- Finger grip at the front of a hinged dock lid, 217 mm from the hinge.
- Datum: the lid's lower edge, at mid-width.
- The lid, of unpainted ABS, offers a flat-ended tongue, 120 wide, from 0 to 3 mm above the datum.
- The dock's front wall lies 1.5 mm behind the tongue's end at the datum, and 2.5 mm behind it 13 mm lower. The grip must not touch it.
- Normal opening takes about 12 N upward; allow 50 N for someone who pulls while suction holds the lid.
- Indoors, handled weekly, in plain view beside a gunmetal shell whose colour it must match.
- 60,000 a year.

Fingers need an edge to pull on, so the tab is a plate 126 × 21 mm that hangs 13 mm below the lid's edge. At 3 mm thick it is stiff in the hand and moulds as a simple flat piece, gated at its end.

It is ABS, painted to match the shell. A recess in its back, 120.2 × 3.2 mm and 0.7 deep, drops over the lid's tongue and places the tab for welding. The paint is masked there, because paint would spoil the weld. A 50 N pull over 120 × 3 mm is only 0.14 MPa in shear.

The recess also sets the back face 0.8 mm clear of the dock's front at the lid's edge, and more below. The front edges are rounded by 0.8 mm for the fingers.

The model, in CadQuery:

```python
"""Lid tab, drawn where it sits on the dock: x = 0 at mid-width, front toward -y, z up from the floor.

The datum, the lid's lower edge, lies at y = -7.6, z = 338. DOCK_FRONT is the y of the leaning front 5.5 above it.
"""

import cadquery as cq

DOCK_FRONT = -8
LID_Z = 338
LID_TAB_W, LID_TAB_H, LID_TAB_TOP, LID_TAB_T = 126, 21, 346, 3

TAB_BACK = DOCK_FRONT - 0.4

tab = (
    cq.Workplane("XZ", origin=(0, TAB_BACK, LID_TAB_TOP - LID_TAB_H / 2))
    .rect(LID_TAB_W, LID_TAB_H)
    .extrude(LID_TAB_T)
    .edges("|Y")
    .fillet(3)
    .faces("<Y")
    .edges()
    .fillet(0.8)
)
pocket = (
    cq.Workplane("XZ", origin=(0, TAB_BACK, LID_Z + 1.5))
    .rect(LID_TAB_W - 5.8, 3.2)
    .extrude(0.7)
)

result = tab.cut(pocket)
```
